An air nozzle on a saw is a chain that the user bends by hand and that then stays put. Seventeen equal pieces make up the chain, so we need 340,000 a year. The chain starts on a fixed ball, 11.2 mm across on a 7.4 mm neck, and ends in a tip with an 11 mm spherical socket. The seventeen must span at least 170 mm, and every joint must swivel 20 degrees in any direction. Air comes in weak pulses from a 4 mm hose, so the passage should be no narrower than that. Stretched straight out, the whole chain loads its first joint with about 25 N mm. The pieces are put together by hand, without tools, in fine sawdust.

Both ends are given by the neighbours, so each piece has a socket at one end and a ball at the other. The 11.2 mm ball sits in an 11 mm socket. That 0.2 mm of squeeze provides the friction that holds the aim, and the holding torque is to be tested.

Acetal suits it: springy enough to snap, slippery enough to turn without sticking. The socket's wall is 1.4 mm and its mouth 10.5 mm, so the ball pushes in by hand past about 0.7 mm. The same springiness lets the moulded socket strip off its core, and two slides form the neck behind the ball.

Ball and socket centres are 11.5 mm apart, so seventeen pieces span 195 mm. The 7.4 mm neck meets the socket's rim after about 27°. The bore tapers from 5.2 to 4.9 mm, wider than the hose, and the ball's end is cut flat where the bore comes out.

The part in OpenSCAD (millimetres):

```openscad
// Nozzle segment.

$fn = 96;

BALL_R = 5.5;
SOCKET_MOUTH = -2.1;
SEGMENT_L = 11.5;
BALL_TIGHT = 0.2;

// Ball on a neck, tight in the next socket.
module ball_end() {
    difference() {
        union() {
            sphere(r = BALL_R + BALL_TIGHT / 2);
            translate([0, 0, -7]) cylinder(d = 7.4, h = 7);
        }
        translate([0, 0, 4.3]) cylinder(d = 20, h = 2.7);
    }
}

module nozzle_bore() {
    channel_l = 19;
    taper = 0.6;

    // socket
    sphere(r = BALL_R);
    // mouth
    translate([0, 0, -6]) cylinder(d = 2 * BALL_R - 0.54, h = 6 - 1.7);
    // channel
    cylinder(r1 = 5.2 / 2, r2 = 5.2 / 2 - channel_l * tan(taper), h = channel_l);
}

// The socket, on the origin, snaps over the ball of the segment before.
module nozzle_segment() {
    difference() {
        union() {
            difference() {
                sphere(r = BALL_R + 1.4);
                // below the mouth
                translate([-10, -10, SOCKET_MOUTH - 10]) cube([20, 20, 10]);
            }
            translate([0, 0, SEGMENT_L]) ball_end();
        }
        nozzle_bore();
    }
}

nozzle_segment();
```
